A toy car's 27 MHz receiver needs an aerial that survives being knocked by pupils and has no sharp end, 10,000 a year. It connects at an M2 screw under the circuit board, against a solder tag 2.3 mm below the board's underside; from the screw the board reaches 33 mm to the left and 3 mm to the rear, with solder joints and parts on its underside. The shelf compartment allows 132 mm above the tag and 97 mm to the left of the screw, and the longer the aerial, the better the reception.

Knocks call for something that bends and springs back, so the aerial is a single 0.6 mm spring-steel wire, formed in one run on a wire bender. A stranded lead would need a mast to hold it up.

It starts as an eye of 290° with a 2.2 mm opening, which the M2 screw clamps directly. After a 4 mm neck the wire dips by 6° and runs 27 mm to the left, moving away from the solder joints. There it turns up into a straight whip of 125 mm, which passes just outside the board's edge.

The whip leans about 20° to the left. Its tip stands about 116 mm above the tag and 79 mm to the left of the screw, inside the compartment both ways. It ends in a second eye, so no cut end points outward. The two bends have a 2 mm radius and the eyes 1.4 mm, all more than twice the wire's thickness, so the hard wire does not crack.

The part in CadQuery (millimetres):

```python
"""Aerial. The eye lies round the origin; the wire runs to -y under the board, then rises."""

import math

import cadquery as cq

WIRE_D, EYE_R, EYE_ARC, WIRE_BEND_R = 0.6, 1.4, 290, 2
AERIAL_NECK, AERIAL_DROOP, AERIAL_RUN, AERIAL_LEAN, AERIAL_RAKE = 4, 6, 27, 20, 6
AERIAL_L = 125  # the whip ends in a safety eye
AERIAL_BENDS = [(-90, WIRE_BEND_R, AERIAL_DROOP, AERIAL_RUN), (AERIAL_RAKE - 180, WIRE_BEND_R, 90 + AERIAL_DROOP - AERIAL_LEAN, AERIAL_L),
                (180, EYE_R, EYE_ARC, 0)]  # turn about the wire, radius, angle, straight after it


def turned(a, b, angle):
    """The unit vector a, turned by angle towards the unit vector b square to it."""
    return a * math.cos(math.radians(angle)) + b * math.sin(math.radians(angle))


eye = cq.Edge.makeCircle(EYE_R, angle1=180 - EYE_ARC, angle2=180)
along, toward = cq.Vector(0, -1, 0), cq.Vector(1, 0, 0)
start = cq.Vector(-EYE_R, 0, 0)
end = start + along * AERIAL_NECK
path = [eye, cq.Edge.makeLine(start, end)]
for turn, radius, angle, length in AERIAL_BENDS:
    toward = turned(toward, along.cross(toward), turn)
    centre = end + toward * radius
    middle, last = [centre - turned(toward, along * -1, a) * radius for a in (angle / 2, angle)]
    path.append(cq.Edge.makeThreePointArc(end, middle, last))
    along, toward = turned(along, toward, angle), turned(toward, along * -1, angle)
    end = last
    if length:
        path.append(cq.Edge.makeLine(end, end + along * length))
        end = end + along * length

result = (
    cq.Workplane(cq.Plane(origin=eye.startPoint(), normal=eye.tangentAt(0)))
    .circle(WIRE_D / 2)
    .sweep(cq.Wire.assembleEdges(path), transition="transformed")
)
```
